Each of the quadcopter's four rotors needs a guard over the top that lets the air through. That makes 120,000 a year. Take the rotor's axis and the floor as datum.

The guard sits on the frame's round rim. The rim's inner wall has its inside face at radius 28.45, its top at z 28 and its lower edge at z 22.5, open from below. Three pairs of ribs on that face, 120° apart and 3.1 mm between them at the bottom, set the angle. Outside the wall, a light ring with its outer band up to z 26.75 and its back, inside radius 30.95, up to z 27.35 must be kept from lifting out; the rim's outside radius is 32.

The blades sweep to radius 26, up to z 30.5 near the hub, falling to z 26 at the tip. The spinner is 7 mm across and ends at z 33.8. A finger may press anywhere on top with 10 N. It must come off without tools to change a propeller, and stay below z 40.

Air has to pass and 10 N has to be carried, so this is an open dome of slender bars, injection moulded in ABS. A middle cell, six cells round it and twelve legs spread a finger's push to the rim. The bars are 1.2 mm wide, the spokes 1.5 and the middle cell 1.8. They deepen from 1.3 mm at the foot to 1.65 at the crown, where bending is worst. Stress there is estimated near ABS's yield, so it needs a test.

The bars top out at about z 35.8 and pass more than 3 mm over the blades. A lip at radius 32 closes over the light ring.

Three fingers, 2.8 mm wide, run down between the ribs and catch 0.45 mm under the rim's edge; a nail pushes them in from below. Each is 0.9 mm thick and 5.6 mm long, so snapping strains it 1.5 × 0.9 × 0.45 / 5.6² = 1.9%. Windows over the barbs let the mould form them without slides.

CAD program (FreeCAD, mm):

```python
"""Cage."""

import math
import FreeCAD as App
import Part
from FreeCAD import Vector

WALL = 0.9
DRAFT = 1
RIM_R, RIM_IN = 32, 28.45
RIM_Z, BAND_Z, LIP_Z, RIM_TOP = 22.5, 24.8, 26.9, 29
CHANNEL_OUT = 31.05
CHANNEL_TOP = 28
CLIPS = 3
CLIP_W = 2.8
CLIP_BARB = 0.45
CLIP_PLAY = 0.1
CLIP_LEAD = 1.2
CLIP_R, CLIP_Z = RIM_IN - CLIP_PLAY, RIM_Z - CLIP_PLAY
DOME_TOP, DOME_FOOT, BAR_W, BAR_T, CROWN_T, BAR_ROUND = 36.1, 30.3, 1.2, 1.3, 1.65, 0.3
CELLS, CELL_R, FORK_R, KNEE_R, KNEE_ANGLE, LEG_ANGLE = 6, 8, 18.2, 24.6, 19, 16.5
MIDDLE_W, SPOKE_W, FORK_ROUND = 1.8, 1.5, 1.6  # in plan


def polar(r, angle):
    return Vector(r * math.cos(math.radians(angle)), r * math.sin(math.radians(angle)), 0)


def around(shape, count):
    """Copies of a shape, evenly about z."""
    return [shape.rotated(Vector(0, 0, 0), Vector(0, 0, 1), 360 / count * k) for k in range(count)]


def turned(profile):
    """A profile of (r, z) turned about z."""
    points = [Vector(r, 0, z) for r, z in profile]
    face = Part.Face(Part.makePolygon(points + points[:1]))
    return face.revolve(Vector(0, 0, 0), Vector(0, 0, 1), 360)


def block(x0, x1, width, z0, z1):
    """A block that is x0 to x1 long and so wide at z0, and narrows toward z1."""
    inset = abs(z1 - z0) * math.tan(math.radians(DRAFT))
    return fin([(x0, z0), (x1, z0), (x1 - inset, z1), (x0 + inset, z1)], width, z0, z1)


def fin(profile, width, z0, z1):
    """A side profile of (x, z), so wide at z0 and narrowing toward z1."""
    points = [Vector(x, -width, z) for x, z in profile]
    side = Part.Face(Part.makePolygon(points + points[:1])).extrude(Vector(0, 2 * width, 0))
    wide = width / 2
    slim = wide - abs(z1 - z0) * math.tan(math.radians(DRAFT))
    points = [Vector(-60, -wide, z0), Vector(-60, wide, z0), Vector(-60, slim, z1), Vector(-60, -slim, z1)]
    front = Part.Face(Part.makePolygon(points + points[:1])).extrude(Vector(120, 0, 0))
    return side.common(front)


def dome(crown, foot):
    """The cage's dome, so far under its outer face at the crown and at the foot, down to the light band."""
    rise = DOME_TOP - crown - RIM_TOP + foot
    radius = (DOME_FOOT ** 2 + rise ** 2) / (2 * rise)
    height = lambda r: DOME_TOP - crown - radius + math.sqrt(radius ** 2 - r * r)
    edge = CHANNEL_OUT + foot / 5
    top, shoulder, end = [Vector(r, 0, height(r)) for r in (0, edge / 2, edge)]
    arc = Part.Arc(top, shoulder, end).toShape()
    sides = Part.makePolygon([end, Vector(edge, 0, BAND_Z), Vector(0, 0, BAND_Z), top])
    face = Part.Face(Part.Wire([arc] + sides.Edges))
    return face.revolve(Vector(0, 0, 0), Vector(0, 0, 1), 360)


def finger_window():
    """The opening in the cage's ring, and the room under it, through which a barb is moulded."""
    return fin([(CLIP_R - 0.2, RIM_TOP + 1), (CLIP_R - 0.2, CLIP_Z - 0.2), (CLIP_R + 1.05, CLIP_Z - 0.2), (CLIP_R + 1.15, RIM_TOP + 1)],
               CLIP_W, RIM_TOP + 1, CLIP_Z - CLIP_LEAD)


def opening(corners, bars, radius):
    """A cell of the cage, from the corners of its bars' centre lines, anticlockwise: each side is set in by half its bar, and each corner rounded."""
    lines = []
    for a, b, bar in zip(corners, corners[1:] + corners[:1], bars):
        way = (b - a).normalize()
        lines.append((a + Vector(-way.y, way.x, 0) * (bar / 2), way))
    points = []
    for k in range(len(lines)):
        (at, way), (next_at, next_way) = lines[k - 1], lines[k]
        points.append(at + way * ((next_at - at).cross(next_way).z / way.cross(next_way).z))
    cell = Part.Face(Part.makePolygon(points + points[:1])).extrude(Vector(0, 0, DOME_TOP + 1))
    return cell.makeFillet(radius, [e for e in cell.Edges if e.BoundBox.ZLength > 1])


def make_cage():
    step, tip = 360 / CELLS, CLIP_Z - CLIP_LEAD
    knee = lambda a: polar(KNEE_R, a)
    foot = lambda a: polar(RIM_R + 3, a)
    middle = opening([polar(CELL_R, step * k) for k in range(CELLS)], [MIDDLE_W] * CELLS, FORK_ROUND)
    honey = opening([polar(CELL_R, 0), polar(FORK_R, 0), knee(KNEE_ANGLE), knee(step - KNEE_ANGLE), polar(FORK_R, step), polar(CELL_R, step)],
                    [SPOKE_W, BAR_W, BAR_W, BAR_W, SPOKE_W, MIDDLE_W], FORK_ROUND)
    wide = opening([polar(FORK_R, 0), knee(-KNEE_ANGLE), foot(-LEG_ANGLE), foot(LEG_ANGLE), knee(KNEE_ANGLE)], [BAR_W] * 5, FORK_ROUND)
    narrow = opening([knee(KNEE_ANGLE), foot(LEG_ANGLE), foot(step - LEG_ANGLE), knee(step - KNEE_ANGLE)], [BAR_W] * 4, FORK_ROUND / 2)

    cage = dome(0, 0).cut(dome(CROWN_T, BAR_T))
    cage = cage.cut([middle] + around(honey, CELLS) + around(wide, CELLS) + around(narrow, CELLS))
    crown = max([f for f in cage.Faces if isinstance(f.Surface, Part.Sphere)], key=lambda f: f.BoundBox.ZMax)
    cage = cage.makeFillet(BAR_ROUND, [e for e in crown.Edges
                                       if not e.isSeam(crown)
                                       and math.hypot(e.CenterOfMass.x, e.CenterOfMass.y) < CHANNEL_OUT - 0.5])
    cage = cage.cut(Part.makeCylinder(RIM_R, CHANNEL_TOP + 0.1))

    ring = turned([(RIM_IN + 0.06, CHANNEL_TOP), (CHANNEL_OUT, CHANNEL_TOP), (CHANNEL_OUT + 0.04, LIP_Z), (RIM_R, LIP_Z), (RIM_R - 0.04, RIM_TOP), (RIM_IN + 0.08, RIM_TOP)])
    ring = ring.makeFillet(0.5, [e for e in ring.Edges
                                 if isinstance(e.Curve, Part.Circle)
                                 and e.Curve.Radius > CHANNEL_OUT + 0.5
                                 and e.CenterOfMass.z > RIM_TOP - 0.1])
    cage = cage.fuse(ring)

    # Three barbed fingers hang inside the rim and catch under its edge; a nail pushes them in from below
    root = block(CLIP_R - WALL - 0.1, RIM_IN + 0.8, CLIP_W + 2.4, CHANNEL_TOP, RIM_TOP)
    finger = fin([(CLIP_R - WALL - 0.08, RIM_TOP), (CLIP_R - 0.07, RIM_TOP), (CLIP_R, CLIP_Z), (RIM_IN + CLIP_BARB, CLIP_Z), (RIM_IN + CLIP_BARB, CLIP_Z - 0.2), (CLIP_R - 0.1, tip), (CLIP_R - WALL + 0.02, tip)],
                 CLIP_W, RIM_TOP + 1, tip)
    cage = cage.fuse(around(root, CLIPS)).removeSplitter()
    cage = cage.cut(around(finger_window(), CLIPS))
    return cage.fuse(around(finger, CLIPS)).removeSplitter()


result = make_cage()
Part.show(result)
```
